- Closes the last joint of a robot arm and holds its keypad. 200 a year.
- Datum: the point where the joint's axis meets the housing's rim. The rim is tilted 22°, rising toward the housing's branch, and about 90 mm across, with a foam gasket to be squeezed to 1.3 mm.
- Keypad board: 72 mm across, upper face at 51.7. Three M3 standoffs below it, evenly round a 46 mm circle with one opposite the branch, take screws that must also hold the cap.
- Keypad: silicone, 48 mm across, seated at 57.6. Its collar snaps through a 36 mm hole in a 2.5 mm wall.
- Bezel: 65 mm across and 3 mm thick, round the keypad; it should end flush.
- Lamps: four lenses, 9 × 3.5 mm, 32 mm from the axis, at 45° to the branch below, their long sides across the radius.
- Loads: finger pressure and light knocks. No screws may show.

The cap has a rounded outside, a recessed face and inner bosses, which one ABS moulding gives together. The mould parts along the slanted rim. The wall is 2.5 mm, as the keypad's collar needs, and the top edge is rounded to 4 mm.

A well 67 mm wide and 3 mm deep seats the keypad and takes the bezel flush, and has a small bay round each lamp. Its sides lean by 10° to leave the mould; at their foot the wall thins to 1.6 mm.

The three M3 screws are countersunk in the floor of the well, where keypad and bezel hide them. Under each, a boss 3.4 mm long reaches down to the board. The screw then clamps cap, board and standoff in one stack, so the thin face does not bend, and the keypad stays 5.9 mm above the board for its keys to work.

The part in FreeCAD (millimetres):

```python
"""Keypad cap. z runs up the joint's axis and x toward the branch; the brief's datum is at z = 98."""

import math
import FreeCAD as App
import Part
from FreeCAD import Vector

CLEAR = {3: 3.4, 4: 4.5, 5: 5.5, 6: 6.6, 8: 9, 10: 11}  # ISO 273 medium
SINK = {3: 6.9, 4: 9.2, 5: 11.4, 6: 13.7, 8: 18.2}  # countersinks for ISO 10642
BOARD_T = 1.6
WRIST_STEP = 125
WRIST_BRANCH = 65.5
GAP = 0.5  # between a housing and the link that it turns


class CAP:
    wall = 2.5
    slant = 22
    recess = 3
    squeezed = 1.3


BOARD_LIFT = 10
CAP_LIFT = 35
KEYPAD_LIFT = 40
SHIM = 1
KEYPAD_CAP_EXTRA = 10


class SMALL_BOARD:
    pcd = 46


class S:
    """One size of joint, with the levels of its stack."""
    d = 87
    belly = 91
    tip = 86
    axis = WRIST_STEP - WRIST_BRANCH - GAP
    seam = 39
    edge = 4
    gear_z = 36
    seal = (30, 4)
    bearing = (20, 32, 7)
    core = 17
    winding = 6
    brake = (56, 14)
    board = SMALL_BOARD

    bearing_z = gear_z + seal[1] + 1.5
    core_z = bearing_z + bearing[2] + 1.5
    core_end = core_z + core
    wall_z = core_end + winding + 2
    rear_bearing_z = wall_z - 2
    brake_z = rear_bearing_z + bearing[2] + SHIM + 1.5
    brake_end = brake_z + brake[1]
    board_z = brake_end + BOARD_LIFT
    top = board_z + BOARD_T + CAP_LIFT + CAP.wall + CAP.recess


class KEYPAD:
    bezel = 65
    hole = 36
    lamp_r = 32
    lamp = (9, 3.5)
    lamp_bay = (15, 9)


def tand(angle):
    return math.tan(math.radians(angle))


def circle_of(count, pcd, z=0.0, start=None):
    """Places evenly round a bolt circle, half a step off the x axis unless a start is given."""
    start = 180 / count if start is None else start
    out = App.Placement(Vector(pcd / 2, 0, z), App.Rotation())
    return [App.Placement(Vector(0, 0, 0), App.Rotation(Vector(0, 0, 1), start + 360 * k / count)) * out
            for k in range(count)]


def at_places(shape, places):
    """A copy of the shape at each place."""
    return [shape.transformed(place.toMatrix()) for place in places]


def sunk_hole(d, depth):
    """A countersunk clearance hole, named by its screw."""
    above = 0.05
    flank = [(SINK[d] + 2 * above, above), (CLEAR[d], (CLEAR[d] - SINK[d]) / 2), (CLEAR[d], -depth)]
    section = [(0, above), *flank, (0, -depth), (0, above)]
    wire = Part.makePolygon([Vector(size / 2, 0, z) for size, z in section])
    return Part.Face(wire).revolve(Vector(0, 0, 0), Vector(0, 0, 1), 360)


def slot(length, width, z):
    """The outline of a slot that is long in y."""
    r = width / 2
    h = (length - width) / 2
    return Part.Wire([
        Part.LineSegment(Vector(r, -h, z), Vector(r, h, z)).toShape(),
        Part.Arc(Vector(r, h, z), Vector(0, h + r, z), Vector(-r, h, z)).toShape(),
        Part.LineSegment(Vector(-r, h, z), Vector(-r, -h, z)).toShape(),
        Part.Arc(Vector(-r, -h, z), Vector(0, -h - r, z), Vector(r, -h, z)).toShape(),
    ])


def above_seam(j, lift=0.0):
    """The space above the slanted cut between a housing and its cap."""
    space = Part.makeBox(200, 200, 200, Vector(-100, -100, lift))
    space.Placement = App.Placement(Vector(0, 0, j.axis + j.seam), App.Rotation(Vector(0, 1, 0), -CAP.slant))
    return space


def barrel_section(j, inset, z0, z1):
    """The slightly bellied barrel that a housing and its cap share."""
    flank = Part.Arc(Vector(-j.d / 2, 0, 0), Vector(-j.belly / 2, 0, j.axis), Vector(-j.tip / 2, 0, j.top)).toShape()
    centre, radius = flank.Curve.Center, flank.Curve.Radius - inset
    on_flank = [Vector(centre.x - math.sqrt(radius**2 - (z - centre.z) ** 2), 0, z) for z in (z0, (z0 + z1) / 2, z1)]
    arc = Part.Arc(*on_flank).toShape()
    rest = Part.makePolygon([on_flank[2], Vector(0, 0, z1), Vector(0, 0, z0), on_flank[0]])
    return Part.Face(Part.Wire([arc, *rest.Edges]))


def standoff_places(j, z):
    return circle_of(3, j.board.pcd, z, 60)


def cap_body(j, top, inset=0.0):
    """The barrel from its belly to a rounded end."""
    end = top - inset
    body = barrel_section(j, inset, j.axis, end).revolve(Vector(0, 0, 0), Vector(0, 0, 1), 360)
    rim = [e for e in body.Edges if abs(e.CenterOfMass.z - end) < 0.01 and isinstance(e.Curve, Part.Circle)]
    return body.makeFillet(j.edge - inset, rim)


KEYPAD_TOP = S.top + KEYPAD_CAP_EXTRA
KEYPAD_FLOOR = KEYPAD_TOP - CAP.recess
KEYPAD_BOARD_Z = S.board_z + BOARD_T + KEYPAD_LIFT
LAMPS = circle_of(4, 2 * KEYPAD.lamp_r)
KEYPAD_WELL = KEYPAD.bezel + 2


def keypad_well(z, grown, flare):
    """The round well for keypad and bezel, with a bay round each lamp."""
    rim = grown + CAP.recess * tand(flare)
    well = Part.makeCone(KEYPAD_WELL / 2 + grown, KEYPAD_WELL / 2 + rim, CAP.recess, Vector(0, 0, z))
    low = slot(*[size + 2 * grown for size in KEYPAD.lamp_bay], z)
    high = slot(*[size + 2 * rim for size in KEYPAD.lamp_bay], z + CAP.recess)
    bay = Part.makeLoft([low, high], True, True)
    return well.multiFuse(at_places(bay, LAMPS)).removeSplitter()


def keypad_cap_room():
    ceiling = KEYPAD_FLOOR - CAP.wall
    room = cap_body(S, KEYPAD_TOP, CAP.wall).cut(keypad_well(ceiling, 1, 15))
    standoff = Part.makeCone(3.2, 3.4, ceiling - KEYPAD_BOARD_Z - BOARD_T)
    for post in at_places(standoff, standoff_places(S, KEYPAD_BOARD_Z + BOARD_T)):
        room = room.cut(post)
    return room


cap = cap_body(S, KEYPAD_TOP)
cap = cap.cut(keypad_well(KEYPAD_FLOOR, 0, 10))
cap = cap.cut(keypad_cap_room())
cap = cap.common(above_seam(S, CAP.squeezed))

keypad_hole = Part.makeCylinder(KEYPAD.hole / 2, CAP.wall, Vector(0, 0, KEYPAD_FLOOR - CAP.wall))
lamp_hole = Part.Face(slot(*KEYPAD.lamp, KEYPAD_FLOOR - CAP.wall)).extrude(Vector(0, 0, CAP.wall))
screw_hole = sunk_hole(3, KEYPAD_FLOOR - KEYPAD_BOARD_Z)
for hole in [keypad_hole, *at_places(lamp_hole, LAMPS), *at_places(screw_hole, standoff_places(S, KEYPAD_FLOOR))]:
    cap = cap.cut(hole)

result = cap.removeSplitter()
Part.show(result)
```
